Each station of a slide stainer needs an end stop for its glass slide. The user pushes the slide in by hand until it touches, and should see from the front that it is home.

Your part sits on a ledge, 18 mm wide, at the front of the slide's holder. Measure up from the ledge and back from the axis of the M3 button-head screw that holds the ledge down; the same screw can pass through your part. The slide is 26 mm wide and 1 mm thick. Its underside lies 12 mm up, and its end must stop 12 mm back. The holder's end wall starts 12.2 mm back and is 8 mm high. The next row's holder begins 4.6 mm in front of the axis and is 19 mm high. Stations stand 42.5 mm apart.

Expect a 20 N push, 95 °C beside the slide, buffers, dyes and oil. One machine has 42, so we need 4,200 a year.

At 4,200 a year a mould pays. The heat and the reagents lead to PPS with 40% glass, which stays stiff at 95 °C.

The body is a shallow channel, open toward the slide: 27 mm wide, 8 deep and 17 high, with 2 mm walls. The slide's end meets the edges of its two cheeks, 12 mm behind the screw. Above 13.4 mm, just over the glass, the cheeks slope toward the front by 2 mm and lead in a slide that is lowered from above. A slot in the front, 14 mm wide, runs from 6 mm up to the top of the wall at 17 mm, so the edge of the glass shows in it. The part draws straight, with half a degree of draft on the walls and the slot's sides, and the mould needs no slide.

The slot is open to the top for the sake of the rows behind, where the next holder, 19 mm high, stands in front. It would hide a closed window from 6 to 14 mm, and the glass would show only from about 35° above level, over the front wall. Through the slot the glass shows from about 20° up in every row: its upper edge lies 6 mm lower than the next holder's top and 16.6 mm behind it. Above the slot's floor each cheek stands alone. If a slide pushed in askew puts all 20 N on one of them, 6.5 mm up, 130 N·mm bends its 2 x 8 mm section with about 6 MPa.

A toe 12 mm wide and 2 mm thick takes the screw and ends 0.6 mm short of the next row. A 20 N push at the glass bends it with 230 N·mm, about 29 MPa, which is low for this material. The most strained place is the strip under the slot, 6 mm high and 2 mm thick, when one cheek takes the whole push and hands it on to the toe. The push acts 9.5 mm above the strip's middle and 5 mm beside the slot: 190 N·mm twists the strip with about 30 MPa of shear, and 100 N·mm bends it with 25 MPa. Together they count as about 58 MPa of tension, roughly half of what the material bears at 95 °C.

The part in FreeCAD (millimetres):

```python
"""Slide stop. The light front of a station: the slide's label end lies against its two cheeks, behind the slot.

z = 0 lies on the ledge; y = 0 is the stop's front face, 4 behind the screw's axis, and y runs back.
"""

import math

import FreeCAD as App
import Part
from FreeCAD import Vector


def about(middle, half):
    return (middle - half, middle + half)


HOLDER_WALL = 2
LEAD_IN_Z = 15.4
STATION_SCREW_Y = -4
STOP_W, STOP_L, STOP_H, STOP_SLOT = 27, 8, 17, (14, 6)  # the slot's width and the height of its floor

CLEARANCE = {3: 3.4, 4: 4.5, 5: 5.5, 6: 6.6}


def span(u, v, z, r):
    """A rounded rectangle between two pairs of coordinates, at height z."""
    (u0, u1), (v0, v1) = u, v
    up = Vector(0, 0, 1)
    return Part.Wire([
        Part.makeLine(Vector(u0 + r, v0, z), Vector(u1 - r, v0, z)),
        Part.makeCircle(r, Vector(u1 - r, v0 + r, z), up, 270, 360),
        Part.makeLine(Vector(u1, v0 + r, z), Vector(u1, v1 - r, z)),
        Part.makeCircle(r, Vector(u1 - r, v1 - r, z), up, 0, 90),
        Part.makeLine(Vector(u1 - r, v1, z), Vector(u0 + r, v1, z)),
        Part.makeCircle(r, Vector(u0 + r, v1 - r, z), up, 90, 180),
        Part.makeLine(Vector(u0, v1 - r, z), Vector(u0, v0 + r, z)),
        Part.makeCircle(r, Vector(u0 + r, v0 + r, z), up, 180, 270),
    ])


def drafted(x, y, z, r, draft):
    """A rounded block that narrows from z[0] to z[1]."""
    inset = abs(z[1] - z[0]) * math.tan(math.radians(draft))
    wide = span(x, y, z[0], r)
    narrow = span((x[0] + inset, x[1] - inset), (y[0] + inset, y[1] - inset), z[1], r - inset)
    return Part.makeLoft([wide, narrow], True, True)


def stop_slot():
    """Open to the top, so that the glass shows over the next row's holder and the mould needs no slide."""
    half, floor = STOP_SLOT[0] / 2, STOP_SLOT[1]
    top = half + 0.1  # half a degree of draft
    outline = Part.makePolygon([
        Vector(-half, 0, floor),
        Vector(half, 0, floor),
        Vector(top, 0, STOP_H),
        Vector(-top, 0, STOP_H),
        Vector(-half, 0, floor),
    ])
    slot = Part.Face(outline).extrude(Vector(0, HOLDER_WALL + 1, 0))
    corners = [
        e for e in slot.Edges
        if abs(e.CenterOfMass.z - floor) < 0.01 and abs(e.CenterOfMass.x) > half - 0.01
    ]
    return slot.makeFillet(1, corners)


w, wall = STOP_W / 2, HOLDER_WALL
part = drafted(about(0, w), (0, STOP_L), (0, STOP_H), 2, 0.5)
part = part.cut(drafted(about(0, w - wall), (wall + 0.2, 2 * STOP_L), (STOP_H, 0), 0.6, 0.5))

lead_in = Part.Face(Part.makePolygon([
    Vector(-w, STOP_L, LEAD_IN_Z - wall),
    Vector(-w, STOP_L, STOP_H),
    Vector(-w, STOP_L - 2, STOP_H),
    Vector(-w, STOP_L, LEAD_IN_Z - wall),
])).extrude(Vector(2 * w, 0, 0))
part = part.cut(lead_in)

part = part.fuse(drafted(about(0, 6), (2 * STATION_SCREW_Y, 1.5), (0, wall), 1, 1)).removeSplitter()
part = part.cut(Part.makeCylinder(CLEARANCE[3] / 2, wall, Vector(0, STATION_SCREW_Y, 0)))
part = part.cut(stop_slot())

result = part.removeSplitter()
Part.show(result)
```
